- Holds a rangefinder on the ridge of a foam fuselage, looking forward and 7° up.
- Datum: the rangefinder's centre on the plate's front face; X across, Y up along the plate, in mm.
- Rangefinder: 35 x 30, about 10 g, with M2 ears at (-21, 0), (21, 0) and (0, 19.5), each 3 in radius. Screws come from behind.
- Fuselage: an upright foam sheet 9 thick, centred on X 0. Its sloping ridge meets the plate's rear face at Y -16.2.
- Two thin stays, flat on the foam's sides, meet the plate's rear face at X ±4.5 to ±5.5, from Y -21 to Y 1.
- Hard landings reach about 47 m/s², so 0.5 N on the sensor.
- The airplane is light and flies in dry air. Five plates a year.

Half a newton is little, so the plate's job is mainly to hold the angle on soft foam. It does that by straddling the ridge. A slot 9 mm wide runs up from the lower edge, and its closed end stops 0.2 mm above the foam at the rear face, where the ridge is highest. Two legs reach 18 mm down the foam's sides, to Y -34, where they are glued.

The legs taper from about 13 mm at the slot's end to 1.5 mm at the foot, because the bending moment fades toward the tips. The stays behind the plate keep it from rocking.

Above the slot the outline follows the three ears: 50 mm across the side pair, then narrowing to the upper one at Y 24. That leaves at least 1 mm outside each ear. The holes are 2.2 mm, for M2 screws that thread into the sensor.

PET sheet of 1 mm is tough, weighs about 2.4 g here and is laser-cut in one pass.

CAD program (CadQuery, mm):

```python
"""Sensor plate. X across, Y up from the rangefinder's centre; the rear face lies at Z 0, the front face at Z 1.

ranger_y, ranger_z and the canopy's points, which give the foam's ridge, are the airplane's: y toward the tail, z up from the top of the wing.
"""

import math
import cadquery as cq

foam = 9
ranger_y, ranger_z, ranger_tilt, plate_t = -49, 87, 7, 1   # tilted up, so that its 3 deg beam passes over the propeller
ranger_ears = [(-21, 0), (21, 0), (0, 19.5)]


def cos(degrees):
    return math.cos(math.radians(degrees))


def between(u, u0, v0, u1, v1):
    return v0 + (v1 - v0) * (u - u0) / (u1 - u0)


def mirrored(corners):
    return [(-x, y) for x, y in reversed(corners)]


canopy_foot, canopy_brow = (-62, 65), (8, 99)


def canopy_at(y):
    return between(y, *canopy_foot, *canopy_brow)


def plate_back(z):
    """The y of the sensor plate's rear face at this height."""
    return ranger_y + plate_t / cos(ranger_tilt) + (z - ranger_z) * math.tan(math.radians(ranger_tilt))


saddle, foot = (canopy_at(plate_back(canopy_at(ranger_y))) + 0.3 - ranger_z) / cos(ranger_tilt), -34
side = [(foam / 2, saddle), (foam / 2, foot), (6, foot), (25, -5), (25, 3), (5, 24)]
plate = (
    cq.Workplane("XY")
    .polyline(side + mirrored(side))
    .close()
    .extrude(plate_t)
    .edges("|Z")
    .edges(cq.selectors.BoxSelector((-26, -6, -1), (26, 25, plate_t + 1)))
    .fillet(3)
    .faces(">Z")
    .workplane(origin=(0, 0, 0))
    .pushPoints(ranger_ears)
    .hole(2 * 1.1)
)

result = plate
```
